- Wipes and oils one guide shaft at the end of a roller carriage, in a dusty assembly hall.
- Datum: the rail's back face and centre line.
- Shaft: 6 mm diameter, centre 9.5 mm out and 10.5 mm up. The rail's side is 11 mm out beside it.
- Below, the rail widens: its edge slopes from 11 mm out at 4.5 mm up to 12.5 mm out at 3 mm up.
- It lies in a 5 mm deep pocket in the carriage's end cover. The pocket is milled to suit, with 1.5 mm corners.
- Behind it is the carriage's end face, with an opening from 4.2 to 16.5 mm up. A roller turns inside, and the wiper must not creep in.
- Needed on both sides of the rail, with no separate left and right if possible.
- 3,200 a year.

Felt holds oil and gives way to the shaft, and a flat pad can be die-cut at this number. It is 5 mm thick, to fill the pocket, and being flat it is simply turned over for the other side of the rail.

It runs from 3.2 to 17.5 mm up, so the carriage's end face laps it by 1 mm at top and bottom and keeps it off the roller. It reaches from 11.5 to 21 mm out, which leaves 0.5 mm to the rail's side. The outer corners have the pocket's 1.5 mm radius.

The wiping edge is an arc of 2.6 mm radius about the shaft's centre. The shaft's radius is 3 mm, so the felt is pressed by 0.4 mm.

The lower inner corner is cut off at 45 degrees over 2 mm. Without that cut the pad would rub on the rail's wider foot.

CAD program (FreeCAD, mm):

```python
"""Felt."""

import FreeCAD as App
import Part
from FreeCAD import Vector

RAIL_NECK = 22
SHAFT_D = 6
SHAFT_X = 9.5
SHAFT_Z = 10.5
WIPER_ROOM = 5
POCKET_R = 1.5
LIP_TOP = 4.2
BAY_TOP = 16.5
FELT_X, FELT_LAP, FELT_CORNER, FELT_PRESS = 21, 1, 2, 0.4  # the cut corner passes the rail's flange
FELT_LOW, FELT_TOP = LIP_TOP - FELT_LAP, BAY_TOP + FELT_LAP  # the carriage's end face laps each felt, and keeps it off the roller


def blended(points, height):
    """A plate from (x, y, corner radius) rows."""
    corners = [Vector(x, y, 0) for x, y, _ in points]
    plate = Part.Face(Part.makePolygon(corners + corners[:1])).extrude(Vector(0, 0, height))
    for x, y, corner in points:
        middle = Vector(x, y, height / 2)
        edges = [e for e in plate.Edges if e.CenterOfMass.distanceToPoint(middle) < 1e-4]
        plate = plate.makeFillet(corner, edges)
    return plate


inner = RAIL_NECK / 2 + 0.5
blank = blended([(inner, FELT_LOW + FELT_CORNER, 0.5), (inner + FELT_CORNER, FELT_LOW, 0.5), (FELT_X, FELT_LOW, POCKET_R), (FELT_X, FELT_TOP, POCKET_R), (inner, FELT_TOP, 0.5)], WIPER_ROOM)
hole = Part.makeCylinder(SHAFT_D / 2 - FELT_PRESS, WIPER_ROOM + 2, Vector(SHAFT_X, SHAFT_Z, -1))

result = blank.cut(hole)
Part.show(result)
```
